Two bearings sit in a housing at the end of a ball screw, and something has to keep their outer rings in.

- The bearings are 28 mm outside and stand 0.3 mm proud of the housing's face.
- The housing has M3 threads at ±14.5 mm across and ±13 mm high from the screw's axis.
- Up to 2,160 N pushes the rings outward.
- The inner ring, 17 mm across, and a 16 mm spacer turn with the screw and must not be touched. A 22 mm locknut turns 5 mm beyond the bearings.
- A carriage passes over with a pocket 42 mm wide and a roof 19 mm above the axis. The housing's foot lies 20 mm below the axis.
- 600 a year, in dry indoor air.

The plate has to press on a narrow ring edge and stay flat between four screws. Each screw carries 540 N, about 6.5 mm outside the middle of the ring's contact. Spread over some 20 mm of width, that bends a 3 mm plate to roughly 120 MPa. A 2 mm plate would reach about 260 MPa, beyond the 235 MPa yield of S235.

Tightening bends the plate too, as it bridges the 0.3 mm gap to the housing. The usual 1.2 N m for M3 would pull with about 2,000 N a screw and bend the 3 mm plate for good, at some 430 MPa. So the screws get only 0.4 N m, and threadlocker: about 670 N each, which is more than the thrust's 540 N and bends the plate to some 145 MPa.

It is a flat shape, so it is laser cut, then tumbled and blackened against rust. The 24 mm bore leaves 1.7 mm of contact all round on the outer ring, inside the ring's 0.3 mm chamfer, and clears the parts that turn. The outline is 40 x 36 mm with 3 mm corners: 1 mm inside the passing pocket at the sides and top, and 2 mm above the foot. Holes of 3.4 mm let the plate settle on the bearings, not on its screws.

CAD program (build123d, mm):

```python
"""Retainer 16."""

from collections import namedtuple
from types import SimpleNamespace as Sizes
from build123d import *

Thread = namedtuple("Thread", "pitch clearance counterbore head key")
METRIC = {2: Thread(0.4, 2.4, 4.4, 3.8, 1.5), 3: Thread(0.5, 3.4, 6, 5.5, 2.5), 4: Thread(0.7, 4.5, 8, 7, 3),
          5: Thread(0.8, 5.5, 9.5, 8.5, 4), 6: Thread(1, 6.6, 11, 10, 5), 8: Thread(1.25, 9, 14, 13, 6)}  # ISO 4762
SCREW_16 = Sizes(d=16, ball=3.2, drive=10, bearing=(12, 28, 8), fixed="7001", idle_bearing=(10, 26, 8), idle="6000", clip=(9.6, 1, 3.3),
                 spacer=5, locknut=(22, 19, 8), coupling=(32, 25, 8.5), clamp=(3, 10), nut=(28, 37), flange=(48, 40), circle=38,
                 nut_screw=5, nut_angles=(0, 45, 135, 180, 225, 315), bumper=(26, 18, 9), block=(40, 18), shoulder=4, foot=22,
                 block_screw=5, block_gauge=24, retainer_holes=(14.5, 13), retainer_bore=24, abutment=12.5, chin=5, front=12.5)
RETAINER = 3
INSIDE_R = 3
BOTH = (-1, 1)


def retainer_points(s):
    return [(a * s.retainer_holes[0], b * s.retainer_holes[1]) for a in BOTH for b in BOTH]


s = SCREW_16

with BuildPart() as plate:
    with BuildSketch():
        RectangleRounded(s.block[0], 2 * s.block[1], INSIDE_R)
        Circle(s.retainer_bore / 2, mode=Mode.SUBTRACT)
        with Locations(*retainer_points(s)):
            Circle(METRIC[3].clearance / 2, mode=Mode.SUBTRACT)
    extrude(amount=RETAINER)

result = plate.part
```
